Between the elbow motor of a robot and its reducer we need a piece that centres both and keeps the reducer's grease out of the motor. Heights count from the motor's face.

- Motor: spigot 70 mm, 3 high; four M5 on 90 mm, at 45°.
- Reducer, at height 20: spigot 100 mm, 4 deep, with an open mouth of 66 mm and a face O-ring of 70 mm bore on its end; flange 133 mm; twelve M5 screws of class 12.9 on 121 mm, the first at 15°, which run on into the housing.
- Housing: a seat 133 mm across and 20 deep, with an 11 mm access hole at 0°, height 10.
- The input sleeve is 35 mm across and turns at up to 3,450 rpm. Its lip seal is 35 × 50 × 8.

Grease must be able to leave by that access hole. The joint passes 710 Nm at worst. Quantity: 300 a year.

All the seats are round and share an axis, so this is a turned part. It is 6061-T6: the arm has to lift it, and the torque passes by clamping, not by bending.

The disc is 20 mm thick and 132.9 across, with a little play in the housing. From the motor's side come the 70 mm spigot seat, 4 deep, then the 50 mm seal seat, 8 deep. A web of 4 mm with a 37 mm bore backs the seal. On the far side is the 100 mm recess for the reducer.

Twelve clearance holes let the reducer's screws clamp the disc to the housing. With 9 kN each: 12 × 9 × 0.15 × 60.5 mm = 980 Nm, against 710. The motor's M5 threads go right through, outside the O-ring.

The grease way is drilled in from the rim at height 10, behind an M8 plug. It meets a 5 mm riser at radius 31.5, which opens inside the O-ring.

The part in FreeCAD (millimetres):

```python
"""Elbow adapter."""

import math
import FreeCAD as App
import Part
from FreeCAD import Vector

THREADS = {3: (0.5, 5.5, 2.5, 3.4, 6.5), 4: (0.7, 7, 3, 4.5, 8), 5: (0.8, 8.5, 4, 5.5, 9.5), 6: (1, 10, 5, 6.6, 11),
           8: (1.25, 13, 6, 9, 14), 10: (1.5, 16, 8, 11, 18), 12: (1.75, 18, 10, 13.5, 20)}


def polar(r, angle):
    return r * math.cos(math.radians(angle)), r * math.sin(math.radians(angle))


def ring(pcd, count, first=0):
    return tuple(polar(pcd / 2, first + k * 360 / count) for k in range(count))


LEAD = 0.5  # lead-in chamfer
WIDE_PLAY = 0.12
PILOT = 4  # depth of a locating recess
MOTOR_SPIGOT = 70
MOTOR_BOLT = 5
MOTOR_SPOTS = ring(90, 4, 45)
RV3_PILOT = 100
RV3_D = 133
INPUT_SEAL = (35, 50, 8)
GREASE_PLUG = (8, 10)
PORT_GRIP = -1
PORT_RISER = 5
ADAPTER3_T = 20
ADAPTER3_PORT = (10, 31.5)
RV3_CASE_BOLT = 5
RV3_CASE_SPOTS = ring(121, 12, 15)


def chamfered(points):
    """An outline of (diameter, z); a third number breaks that corner."""
    out = []
    for k, (d, z, *size) in enumerate(points):
        for d2, z2, *_ in (points[k - 1], points[(k + 1) % len(points)]) if size else ():
            part = size[0] / math.hypot((d2 - d) / 2, z2 - z)
            out.append((d + (d2 - d) * part, z + (z2 - z) * part))
        if not size:
            out.append((d, z))
    return out


def turned(points):
    """Revolves an outline of (diameter, z) about the z axis."""
    half = [Vector(d / 2, 0, z) for d, z in chamfered(points)]
    face = Part.Face(Part.makePolygon(half + half[:1]))
    return face.revolve(Vector(0, 0, 0), Vector(0, 0, 1), 360)


def rods(d, start, end, spots):
    return [Part.makeCylinder(d / 2, end - start, Vector(x, y, start)) for x, y in spots]


def grease_port(d, depth):
    """A bore along x, from the rim inwards."""
    return Part.makeCylinder(d / 2, depth, Vector(RV3_D / 2 - depth, 0, ADAPTER3_PORT[0]), Vector(1, 0, 0))


def adapter(outside, thickness, spigot, seal, recess):
    """The outline of a motor adapter: the motor at z = 0, a lip seal behind its spigot, the reducer's recess on top."""
    lip = PILOT + seal[2]
    return [(spigot, 0, LEAD), *outside, (recess, thickness, LEAD), (recess, thickness - PILOT), (seal[0] + 2, thickness - PILOT), (seal[0] + 2, lip),
            (seal[1], lip), (seal[1], PILOT, LEAD), (spigot, PILOT)]


ELBOW_ADAPTER = adapter([(RV3_D - WIDE_PLAY, 0, 1), (RV3_D - WIDE_PLAY, ADAPTER3_T, LEAD)], ADAPTER3_T, MOTOR_SPIGOT, INPUT_SEAL, RV3_PILOT)

part = turned(ELBOW_ADAPTER)

# The threads for the motor's screws and the clearance holes for the reducer's
for hole in rods(MOTOR_BOLT, 0, ADAPTER3_T, MOTOR_SPOTS) + rods(THREADS[RV3_CASE_BOLT][3], 0, ADAPTER3_T, RV3_CASE_SPOTS):
    part = part.cut(hole)

# The thread for a plug, and the way behind it
plug, length = GREASE_PLUG
pitch = THREADS[plug][0]
z, r = ADAPTER3_PORT
part = part.cut(grease_port(plug, length - PORT_GRIP + 2 * pitch))
part = part.cut(grease_port(plug - pitch, RV3_D / 2 - r + PORT_RISER / 2))

# A grease way from the rim, which rises into the reducer's recess
part = part.cut(Part.makeCylinder(PORT_RISER / 2, ADAPTER3_T - PILOT - z, Vector(r, 0, z)))

result = part.removeSplitter()
Part.show(result)
```
